- Task: joins one support arm of a track frame to the side of a vehicle's hull, so that the frame can be unbolted. Six per vehicle, 72 a year.
- The arm is a 60 x 60 mm aluminium box tube, welded square on the middle of the outer face.
- The hull's side is 5 mm thick at a flat seat 102 mm square. Four M8 screws come from inside on a 78 mm square round the same middle, and reach 11 mm past the seat.
- At four of the six places a 10 mm dowel stands 11 mm out of the seat's middle, to locate the frame.
- Worst load: 3 kN along the hull, 114 mm out from the seat.
- Rain, mud, shallow water.

The screws come from inside the hull, so the threads must be in this piece. That sets the thickness: 11 mm of 5052-H32 gives an M8 thread 1.4 diameters deep and uses all of the screw. 5052 also welds well to the tube.

The load makes 3,000 x 114 = 342 N m. Across screw rows 78 mm apart that is 4.4 kN, or 2.2 kN a screw, which is little for M8.

The plate is 100 mm square with 10 mm corners, so it stays inside the seat. It leaves 20 mm round the tube, enough for a fillet weld beside the threads. A 10.2 mm hole in the middle slips over the dowel. Where there is no dowel it is still useful, as it vents the closed tube during welding. Blanks are laser-cut, with a pilot hole in the middle. Facing, drilling and tapping wait until after welding, because the heat would pull a finished face out of flat.

The part in CadQuery (millimetres):

```python
"""Outrigger flange."""

import cadquery as cq

SKIM = 1
FLANGE_W, FLANGE_T, FLANGE_R, FLANGE_PITCH = 100, 12 - SKIM, 10, 78
DOWEL_D = 10
DOWEL_PLAY = 0.2

flange = (
    cq.Workplane("XY")
    .box(FLANGE_W, FLANGE_W, FLANGE_T, centered=(True, True, False))
    .edges("|Z")
    .fillet(FLANGE_R)
)
flange = (
    flange.cut(
        cq.Workplane("XY")
        .rarray(FLANGE_PITCH, FLANGE_PITCH, 2, 2)
        .circle(8 / 2)
        .extrude(FLANGE_T)
    )
    .cut(cq.Workplane("XY").circle((DOWEL_D + DOWEL_PLAY) / 2).extrude(FLANGE_T))
)

result = flange
```
